When a robot's gripper closes round a billet at 1,200 °C, the billet may bump the plate between the fingers. A replaceable stop is needed there. The plate is stainless, 4 mm thick, and may have a shallow pocket cut to suit; an M3 thread is available at its centre. Its own four screws, with heads 5.6 mm across, sit at ±10 mm sideways and ±13.7 mm up and down, and must stay reachable. From left and right, thin wipers slide in to 12.1 mm from the centre, standing 0.6 mm proud of the plate. The billet must never touch them. Contacts are brief, four a minute. Order quantity: 300 a year, plus spares.

Copper looks wrong against steel hotter than its melting point, but it draws heat away quickly. At first touch, with the part at 100 °C, the surface settles near 370 °C; a stainless one would reach about 760 °C. Long contact would still heat it through, so it is a spare part held by one screw.

I mill it from plate, 23 × 24 mm and 3 mm thick. One millimetre sits in the pocket, which stops it turning. The other two stand proud, so the billet meets copper 1.4 mm before it could reach a wiper. The width leaves 0.6 mm to the wipers at each side.

Square corners would cover the plate's screws. A 7.5 mm corner radius clears their heads by about 0.7 mm, so the plate comes off with the stop in place. The M3 head is countersunk within a recess 13 mm across and 0.3 mm deep, below the surface that the billet touches.

CAD program (CadQuery, mm):

```python
"""Pad."""

import cadquery as cq

M3 = (3, 0.5)
CLEARANCE_HOLE = {M3: 3.4}
COUNTERSINK = 2.24  # head of ISO 10642, in thread diameters
EDGE = 0.5  # chamfer on outer edges
PAD_W, PAD_H, PAD_R, PAD_T, PAD_RING_D, PAD_RING_DEPTH = 23, 24, 7.5, 3, 13, 0.3

result = (
    cq.Workplane("XY")
    .box(PAD_W, PAD_H, PAD_T, centered=(True, True, False))
    .edges("|Z")
    .fillet(PAD_R)
    .faces(">Z")
    .edges()
    .chamfer(EDGE)
    .faces(">Z")
    .workplane(origin=(0, 0, PAD_T))
    .hole(PAD_RING_D, PAD_RING_DEPTH)
    .faces(">Z")
    .workplane(offset=-PAD_RING_DEPTH, origin=(0, 0, PAD_T))
    .cskHole(CLEARANCE_HOLE[M3], COUNTERSINK * M3[0], 90)
)
```
